A small desk robot without balance sensors steps by rolling its ankles, and at times its whole 2.1 N rests on this left foot. Measure from the ankle axis, which runs fore and aft 18 mm above the desk; x points outward, y rearward. The leg swings ±90° about the axis, and its lower end sweeps a radius of 12 mm. A 4 mm peg on the leg's front reaches from y = −18 to −23.3. At the rear a servo horn (hub 7 mm, blade reaching 12 mm, far face at y = 22.5) drives the foot and is held by a 2 mm screw from behind. The servo gives 0.09 N·m lastingly. The other ankle is 49 mm away, and both feet may turn together by 30°. Smooth desks, indoors; 400 a year.

The servo limits the width. 0.09 N·m / 2.1 N = 43 mm; the sole ends 31 mm outside the axis, where the whole weight loads the ankle with 0.065 N·m, within its lasting torque. Inward it has only 9.8 mm, which keeps the feet 49 × cos 30° − 19.6 = 23 mm apart when both turn by 30°.

The sole is 65 mm long and 5 mm thick, and carries both uprights. Printed in PLA with the sole down, the foot needs no supports.

The front upright is 5 mm thick, with a 4.6 mm bore for the peg and a lead-in notch above it. The rear one is 9 mm thick. The horn is keyed 2 mm deep in it, and its screw bears on a 1.3 mm web at the bottom of a recess. Gussets stiffen both on the outer side. A trough of 15 mm radius gives the leg's end 3 mm of clearance and leaves 3 mm of sole.

CAD program (CadQuery, mm):

```python
"""Left foot."""

import cadquery as cq

PLAY = 0.2
LEAD_IN = 0.3
PASSAGE_D = 2.4
RECESS_D = 4.4
SCREW_WEB = 1.3
HORN_HUB_D = 7
HORN_L = 12
HORN_TIP_W = 4.4
HORN_TOP = 4.5
HORN_POCKET = 2
HORN_FACE = HORN_TOP - HORN_POCKET
PEG_HOLE_D = 4.6
PEG_GAP = 1  # between the leg's front and the front upright: it takes up the scatter of three printed lengths (0.2 each) and of servo and horn (0.3)
LEG_FRONT = -18
ANKLE_H, SOLE_T, FOOT_R, FOOT_EDGE_R = 18, 5, 6, 1.2
FOOT_INNER, FOOT_OUTER, FOOT_TOE, FOOT_HEEL = 9.8, 31, -28.5, 36.5
LUG_W, LUG_TOP, LUG_R, LUG_T, LUG_EDGE_R, GUSSET = 18.6, 9, 7, 5, 0.8, (5, 4)
LUG_Y = LEG_FRONT - PEG_GAP - LUG_T
GUSSET_R, LUG_BLEND = 6, 1.5
NOTCH_W, NOTCH_DEPTH, NOTCH_H, DIMPLE_D, DIMPLE_Z = 7, 2, 5, 2, 6.2
UPRIGHT_Y, UPRIGHT_T, TROUGH_R = 20.5, 9, 15
LEG_TOWER_Y = UPRIGHT_Y - HORN_FACE

# z along the servo's shaft, x along the horn's blade
ANKLE_HORN = cq.Plane(origin=(0, LEG_TOWER_Y, 0), xDir=(0, 0, -1), normal=(0, 1, 0))


def upright(y, z=0):
    """The workplane of x and z at y; its normal points to the front."""
    return cq.Workplane("XZ", origin=(0, y, z))


def screw_seat(plane, offset, depth):
    """Passage and head recess of a screw that comes down the plane's normal and bears SCREW_WEB above the offset."""
    passage = cq.Workplane(plane).workplane(offset=offset).circle(PASSAGE_D / 2).extrude(SCREW_WEB)
    recess = cq.Workplane(plane).workplane(offset=offset + SCREW_WEB).circle(RECESS_D / 2).extrude(depth - SCREW_WEB)
    return passage.union(recess)


def horn_seat(plane, thickness):
    """The pocket that keys a horn in a wall of that thickness, and the seat of its centre screw."""
    face = cq.Workplane(plane).workplane(offset=HORN_FACE)
    root, tip = HORN_HUB_D * 0.4 + PLAY, HORN_TIP_W / 2 + PLAY
    hub = face.circle(HORN_HUB_D / 2 + PLAY).extrude(HORN_POCKET)
    blade = (
        cq.Workplane(face.plane)
        .polyline([(0, -root), (HORN_L + PLAY, -tip), (HORN_L + PLAY, tip), (0, root)])
        .close()
        .extrude(HORN_POCKET)
    )
    mouth = cq.Workplane(
        obj=cq.Solid.makeCone(
            HORN_HUB_D / 2 + PLAY + LEAD_IN, HORN_HUB_D / 2, LEAD_IN + PLAY, face.plane.origin, face.plane.zDir
        )
    )
    return hub.union(blade).union(mouth).union(screw_seat(plane, HORN_TOP, thickness - HORN_POCKET))


def lug(y, thickness):
    """An upright of the left foot from y rearward, with its gusset on the outer side."""
    half, deck = LUG_W / 2, SOLE_T - ANKLE_H
    return (
        upright(y)
        .polyline([
            (-half, deck - 2),
            (half + GUSSET[0] * 1.5, deck - GUSSET[1] / 2),
            (half, deck + GUSSET[1]),
            (half, LUG_TOP),
            (-half, LUG_TOP),
        ])
        .close()
        .extrude(-thickness)
        .edges("|Y and >Z")
        .fillet(LUG_R)
        .edges(cq.selectors.NearestToPointSelector((half, y + thickness / 2, deck + GUSSET[1])))
        .fillet(GUSSET_R)
        .faces("<Y" if y < 0 else ">Y")
        .edges("not <Z")
        .fillet(LUG_EDGE_R)
    )


foot = (
    cq.Workplane("XY")
    .box(FOOT_INNER + FOOT_OUTER, FOOT_HEEL - FOOT_TOE, SOLE_T, centered=False)
    .translate((-FOOT_INNER, FOOT_TOE, -ANKLE_H))
    .edges("|Z")
    .fillet(FOOT_R)
    .faces(">Z")
    .edges()
    .fillet(FOOT_EDGE_R)
    .faces("<Z")
    .edges()
    .chamfer(LEAD_IN)
)
foot = foot.union(lug(LUG_Y, LUG_T)).union(lug(UPRIGHT_Y, UPRIGHT_T))
foot = (
    foot.edges("|X")
    .filter(lambda e: abs(e.Center().z - (SOLE_T - ANKLE_H)) < 0.05)
    .filter(lambda e: min(abs(e.Center().y - y) for y in (LUG_Y, UPRIGHT_Y + UPRIGHT_T)) < 1e-4)
    .fillet(LUG_BLEND)
)

# The trough in which the leg's end swings
foot = foot.cut(upright(LUG_Y + LUG_T).circle(TROUGH_R).extrude(LUG_Y + LUG_T - UPRIGHT_Y))

# Front lug: the peg's bearing, the lead-in notch above it and the small hole
for plane, y in (("XZ", LUG_Y), ("ZX", LUG_Y + LUG_T)):
    foot = (
        foot.copyWorkplane(cq.Workplane(plane, origin=(0, y, 0)))
        .pushPoints([(0, 0)])
        .cskHole(PEG_HOLE_D, PEG_HOLE_D + 2 * LEAD_IN, 90, LUG_T)
    )
back = LUG_Y + LUG_T
foot = foot.cut(
    cq.Workplane("YZ")
    .polyline([(back, LUG_TOP - NOTCH_H), (back, LUG_TOP), (back - NOTCH_DEPTH, LUG_TOP)])
    .close()
    .extrude(NOTCH_W / 2, both=True)
)
foot = foot.copyWorkplane(upright(LUG_Y, DIMPLE_Z)).pushPoints([(0, 0)]).hole(DIMPLE_D, LUG_T)

foot = foot.cut(horn_seat(ANKLE_HORN, UPRIGHT_T))

result = foot
```
